- Ends the swing of an upright spindle inside a fixed steel tube, 30° to each side, and keeps the spindle from lifting out.
- It sits in the spindle: a radial blind hole, 14 mm in diameter and 16.5 mm deep, in a flat 14.5 mm from the spindle's axis.
- The tube is 37.4 mm inside and 45 mm outside. A notch in its lower edge has two upright flanks. At each end of the swing one flank lies parallel to the hole's axis, 8 mm from it.
- The notch's roof is 8.4 mm above the hole's axis, and the tube's lower edge is 9 mm below it.
- Load: 250 N m about the spindle's axis when someone pushes the arm against its stop.
- It goes in before the spindle enters the tube from below. It may not reach beyond the tube's outside.
- Number needed: 120 a year.

A round stop would touch the flank along a line, so the head is square: 16 × 16 mm, flat against the flank at both ends of the swing. It is 6.5 mm thick, and its corners reach 22.47 mm from the spindle's axis, just inside the tube's 22.5 mm.

The flank and the head overlap by 4.1 mm over a height of 16 mm. At a mean radius of 19 mm, 250 N m gives 13.2 kN, or 200 MPa on that face. Ordinary aluminium would have little reserve; C45 bears it. The shank, 13.96 mm in diameter and 16 mm long, would see about 220 MPa in bending with no help from the flat under the head.

The head's top stands 0.4 mm under the notch's roof, enough to swing freely while the spindle can't rise. Square bar already has the head's width, so only the shank is turned and the face trimmed. Retaining compound holds it in the hole.

The part in build123d (millimetres):

```python
"""Swivel lug. z = 0 is the spindle's flat, 14.5 mm from the spindle's axis, and z points outward."""

from build123d import *

RUNNING = 0.04  # comes off the shank's diameter, and leaves room for the retaining compound
LEAD_IN = 0.5
LUG_W = 16
LUG_T = 6.5
LUG_SHANK = 14
LUG_SHANK_L = 16
UP = (Align.CENTER, Align.CENTER, Align.MIN)


def outline(corners):
    """A sketch through corners (x, y), rounded where one is given as (x, y, radius)."""
    points = [c[:2] for c in corners]
    if sum(a[0] * b[1] - a[1] * b[0] for a, b in zip(points, points[1:] + points[:1])) < 0:
        points.reverse()
    with BuildSketch(mode=Mode.PRIVATE) as sketch:
        Polygon(*points, align=None)
        for x, y, radius in (c for c in corners if len(c) == 3):
            fillet(sketch.vertices().sort_by_distance((x, y, 0))[0], radius)
    return sketch.sketch


def turn(section):
    """Revolves a half section (radius, z) into the piece that is being built."""
    revolve(Plane.XZ * (outline(section) if isinstance(section, list) else section), Axis.Z)


LUG_CONTOUR = [((LUG_SHANK - RUNNING) / 2 - LEAD_IN, -LUG_SHANK_L), ((LUG_SHANK - RUNNING) / 2, LEAD_IN - LUG_SHANK_L), ((LUG_SHANK - RUNNING) / 2, 0)]

with BuildPart() as piece:
    Box(LUG_W, LUG_W, LUG_T, align=UP)
    turn([(0, -LUG_SHANK_L), *LUG_CONTOUR, (0, 0)])

result = piece.part
```
